Our quadcopter will be flown into walls, and no wall may touch a blade. Please design what keeps them apart; 50,000 a year.

Datum: the craft's middle, on the floor. Rotor axes stand at (±44.8, ±45.1). The propellers are 57 mm across, their blades sweep from z = 37 to 41, and their hubs end at z = 42.0.

Each motor pod has a lug that points outward at 60° to the x axis. Its top is at z = 26.6, it is 2.2 mm thick and 6.8 mm wide, and it ends 10.6 mm from the rotor axis. A slot through it is centred 7.7 mm from that axis, 2.2 mm radially by 3.8 mm across, with a 0.4 mm chamfer on top. Above the lug the pod fills a radius of 5.6 mm, with clips at right angles to the lug out to 6.7 mm.

The craft must fit a 200 x 200 x 50 mm tray. A 1 m fall brings 0.74 J, perhaps all on one edge. It must come off without tools.

A knock should bend this part, not break it, so it is moulded in PP. One piece round all four rotors shares the knock between the arms.

The rim is 2.4 x 1.3 mm and runs 41.2 mm from each rotor axis, so its inner edge clears the blade tips by 11.5 mm. Over all it measures 174.4 x 175.0 mm. Its top is at z = 42.65, above the hubs, so the rim meets the floor first when the craft overturns.

Each lug carries a mount with three 1.3 mm spokes. They run level below the blades, then curve up to the rim.

Two hooks under each mount snap through the slot, and pinching their tips frees them. They are 0.75 mm thick and 3.6 mm long to the catch, lengthened by a pocket in the mount. Springing 0.3 mm strains them by 1.5 × 0.75 × 0.3 / 3.6² = 2.6%, which PP takes well. Whether the rim survives the fall has to be tested.

CAD program (CadQuery, mm):

```python
"""Guard. Here z = 0 is halfway up the rim, 42 mm above the floor."""

import math
import cadquery as cq

PITCH = 8
PLATE_H = 4
LEG_H = 12
ROOT_R = 0.3
DRAFT, ROUND_DRAFT = 0.6, 1  # on flat and on round walls
LEAN, ROUND_LEAN = (math.tan(math.radians(angle)) for angle in (DRAFT, ROUND_DRAFT))
FRAME_COLUMNS, FRAME_ROWS = 8, 5
CORNER_X, CORNER_Y = (FRAME_COLUMNS - 1) * PITCH / 2, (FRAME_ROWS - 1) * PITCH / 2
ARM_ANGLE = 60
ARM_STUDS = 4
FRAME_Z = LEG_H + PLATE_H
CORNERS = {"front left": (-1, -1), "front right": (1, -1), "rear right": (1, 1), "rear left": (-1, 1)}
POD_D = 11.2
POD_REACH = (ARM_STUDS - 0.5) * PITCH + POD_D / 2  # corner stud to motor
FIT_PLAY = 0.2  # between mouldings that latch or slip together
LUG_W = 6.8
LUG_Z = 8.4
LUG_T = 2.2
GUARD_Z = 42
LOBE_R, RIM_W, RIM_T, RIM_EDGE = 41.2, 2.4, 1.3, 0.55
FRONT_WAIST_R, SIDE_WAIST_R = 18, 33
WEB_Y, WEB_T = 69.7, 0.8
SPOKE_D, SPOKE_ANGLE, SPOKE_KNEE_R, SPOKE_END_R = 1.3, 50, 21, 40.3
KNEE_PAD_R, KNEE_PAD_D, KNEE_PAD_H = 23, 1.1, 0.3  # an ejector pad under each spoke
MOUNT_BORE_R, MOUNT_R, MOUNT_T, MOUNT_ANGLE = 5.8, 10.6, 1.4, 55
MOUNT_SLOT_R, MOUNT_SLOT_W, MOUNT_SLOT_ANGLE = 8, 2.2, 35
BRIDGE_W, BRIDGE_H = 5.4, 0.6  # the raised middle of the mount, from which the hooks hang
HOOK_X, HOOK_Y, HOOK_W, HOOK_T, HOOK_L = 7.7, 1.9, 2, 0.75, 3.8
HOOK_BARB, HOOK_LAND, HOOK_CATCH = 0.3, 0.3, LUG_T + FIT_PLAY  # the guard comes off when the tips are pinched
HOOK_POCKET_R, HOOK_POCKET_H = 9.4, 1.2  # lengthens the hooks to 3.6 from root to catch
HOOK_TIP_W = 1.2
SPOKE_DROP = GUARD_Z - (FRAME_Z + LUG_Z + LUG_T + MOUNT_T / 2)


def polar(radius, angle):
    return radius * math.cos(math.radians(angle)), radius * math.sin(math.radians(angle))


def on_arm(corner, along):
    """A place on an arm, measured from the frame's corner stud, with x pointing outward."""
    (sx, sy), (dx, dy) = corner, polar(1, ARM_ANGLE)
    return cq.Location(
        cq.Vector(sx * (CORNER_X + along * dx), sy * (CORNER_Y + along * dy), 0),
        cq.Vector(0, 0, 1),
        math.degrees(math.atan2(sy * dy, sx * dx)),
    )


MOTOR_X, MOTOR_Y, _ = on_arm((1, 1), POD_REACH).toTuple()[0]


def post(diameter, foot, tip):
    """A drafted round post or core pin, with the given diameter at its tip."""
    profile = [(0, foot), (diameter / 2 + abs(tip - foot) * ROUND_LEAN, foot), (diameter / 2, tip), (0, tip)]
    return cq.Workplane("XZ").polyline(profile).close().revolve(360, (0, 0, 0), (0, 1, 0))


def guard_outline(out):
    """The four lobes and the waists between them, moved outward from the middle of the rim."""
    lobe = cq.Vector(MOTOR_X, MOTOR_Y, 0)
    front = cq.Vector(0, MOTOR_Y + math.sqrt((LOBE_R + FRONT_WAIST_R) ** 2 - MOTOR_X**2), 0)
    side = cq.Vector(MOTOR_X + math.sqrt((LOBE_R + SIDE_WAIST_R) ** 2 - MOTOR_Y**2), 0, 0)
    start, end = (lobe + (centre - lobe).normalized() * (LOBE_R + out) for centre in (front, side))
    tip = lobe + cq.Vector(*polar(LOBE_R + out, ARM_ANGLE), 0)
    front_y = front.y - (FRONT_WAIST_R - out)
    side_x = side.x - (SIDE_WAIST_R - out)
    return (
        cq.Workplane("XY")
        .moveTo(start.x, start.y)
        .threePointArc((tip.x, tip.y), (end.x, end.y))
        .threePointArc((side_x, 0), (end.x, -end.y))
        .threePointArc((tip.x, -tip.y), (start.x, -start.y))
        .threePointArc((0, -front_y), (-start.x, -start.y))
        .threePointArc((-tip.x, -tip.y), (-end.x, -end.y))
        .threePointArc((-side_x, 0), (-end.x, end.y))
        .threePointArc((-tip.x, tip.y), (-start.x, start.y))
        .threePointArc((0, front_y), (start.x, start.y))
        .close()
    )


def spoke_path(start):
    """Level from the mount, then curving up to the rim; in the XZ plane of a motor."""
    return (
        cq.Workplane("XZ")
        .moveTo(start, -SPOKE_DROP)
        .lineTo(SPOKE_KNEE_R, -SPOKE_DROP)
        .tangentArcPoint((SPOKE_END_R, 0), relative=False)
    )


def mount_slots():
    """Two curved slots, each rising with draft from a barb along the back of its hook."""
    slot = cq.Workplane("XY", origin=(0, 0, -SPOKE_DROP - MOUNT_T / 2 - HOOK_CATCH))
    for rise in (0, HOOK_CATCH + MOUNT_T + BRIDGE_H):
        half_w, flat_y = MOUNT_SLOT_W / 2 + rise * LEAN, HOOK_Y - rise * LEAN
        inner, outer = MOUNT_SLOT_R - half_w, MOUNT_SLOT_R + half_w
        start = (math.sqrt(inner**2 - flat_y**2), flat_y)
        (end_x, end_y), (cap_x, cap_y) = polar(MOUNT_SLOT_R, MOUNT_SLOT_ANGLE), polar(half_w, MOUNT_SLOT_ANGLE + 90)
        slot = (
            slot.workplane(offset=rise)
            .moveTo(*start)
            .lineTo(math.sqrt(outer**2 - flat_y**2), flat_y)
            .threePointArc(polar(outer, 0.7 * MOUNT_SLOT_ANGLE), polar(outer, MOUNT_SLOT_ANGLE))
            .threePointArc((end_x + cap_x, end_y + cap_y), polar(inner, MOUNT_SLOT_ANGLE))
            .threePointArc(polar(inner, 0.7 * MOUNT_SLOT_ANGLE), start)
            .close()
        )
    return slot.loft().mirror("XZ", union=True)


def guard_hooks():
    """Two legs that spring toward each other, rounded at the root and pointed both ways; heights are from the mount's underside."""
    inner, tip, length = HOOK_Y - HOOK_T, HOOK_Y + HOOK_BARB, HOOK_POCKET_H + HOOK_L
    roof = HOOK_POCKET_H + BRIDGE_H
    leg = [
        (inner, HOOK_POCKET_H),
        (inner + length * LEAN, -HOOK_L),
        (HOOK_Y - FIT_PLAY, -HOOK_L),
        (tip, -HOOK_CATCH - HOOK_LAND),
        (tip, -HOOK_CATCH),
        (HOOK_Y, -HOOK_CATCH),
        (HOOK_Y, roof),
    ]
    side = [(HOOK_W / 2, roof), (HOOK_W / 2 - length * LEAN, -HOOK_CATCH - HOOK_LAND), (HOOK_TIP_W / 2, -HOOK_L)]
    taper = (
        cq.Workplane("XZ")
        .polyline(side + [(-x, z) for x, z in reversed(side)])
        .close()
        .extrude(LUG_W, both=True)
    )
    return (
        cq.Workplane("YZ")
        .polyline(leg + [(-y, z) for y, z in reversed(leg)])
        .close()
        .extrude(HOOK_W, both=True)
        .edges("|X")
        .edges(">>Z[-2]")
        .fillet(ROOT_R)
        .intersect(taper)
    )


def guard_basket():
    """The mount that stands on a pod's lug, with its two hooks and three spokes."""
    underside, root = -SPOKE_DROP - MOUNT_T / 2, MOUNT_R - 1
    spoke = (
        cq.Workplane("YZ", origin=(root, 0, -SPOKE_DROP))
        .circle(SPOKE_D / 2)
        .sweep(spoke_path(root))
        .union(post(KNEE_PAD_D, 0, -SPOKE_D / 2 - KNEE_PAD_H).translate((KNEE_PAD_R, 0, -SPOKE_DROP)))
    )
    mount = (
        cq.Workplane("XY", origin=(0, 0, underside))
        .moveTo(*polar(MOUNT_BORE_R, -MOUNT_ANGLE))
        .lineTo(*polar(MOUNT_R, -MOUNT_ANGLE))
        .threePointArc((MOUNT_R, 0), polar(MOUNT_R, MOUNT_ANGLE))
        .lineTo(*polar(MOUNT_BORE_R, MOUNT_ANGLE))
        .threePointArc((MOUNT_BORE_R, 0), polar(MOUNT_BORE_R, -MOUNT_ANGLE))
        .close()
        .extrude(MOUNT_T)
    )
    middle = cq.Workplane("XY", origin=(0, 0, underside)).rect(3 * MOUNT_R, BRIDGE_W).extrude(MOUNT_T)
    bridge = mount.intersect(middle).translate((0, 0, BRIDGE_H))
    pocket = cq.Workplane("XY", origin=(0, 0, underside)).box(
        HOOK_POCKET_R, 2 * HOOK_Y, HOOK_POCKET_H, centered=(False, True, False)
    )
    basket = (
        mount.union(bridge)
        .cut(pocket)
        .union(guard_hooks().translate((HOOK_X, 0, underside)))
        .cut(mount_slots())
    )
    for angle in (-SPOKE_ANGLE, 0, SPOKE_ANGLE):
        basket = basket.union(spoke.rotate((0, 0, 0), (0, 0, 1), angle))
    return basket


part = (
    guard_outline(RIM_W / 2)
    .extrude(RIM_T / 2, both=True)
    .cut(guard_outline(-RIM_W / 2).extrude(RIM_T, both=True))
    .faces("|Z")
    .edges()
    .fillet(RIM_EDGE)
)
# a flat web, thinner than the rim, fills the front and the rear waist
web = (
    cq.Workplane("XY")
    .rect(MOTOR_X, 2 * WEB_Y)
    .extrude(WEB_T / 2, both=True)
    .cut(guard_outline(0).extrude(RIM_T, both=True))
)
part = part.union(web)
basket = guard_basket().val()
for corner in CORNERS.values():
    part = part.union(cq.Workplane(obj=basket.moved(on_arm(corner, POD_REACH))))

result = part
```
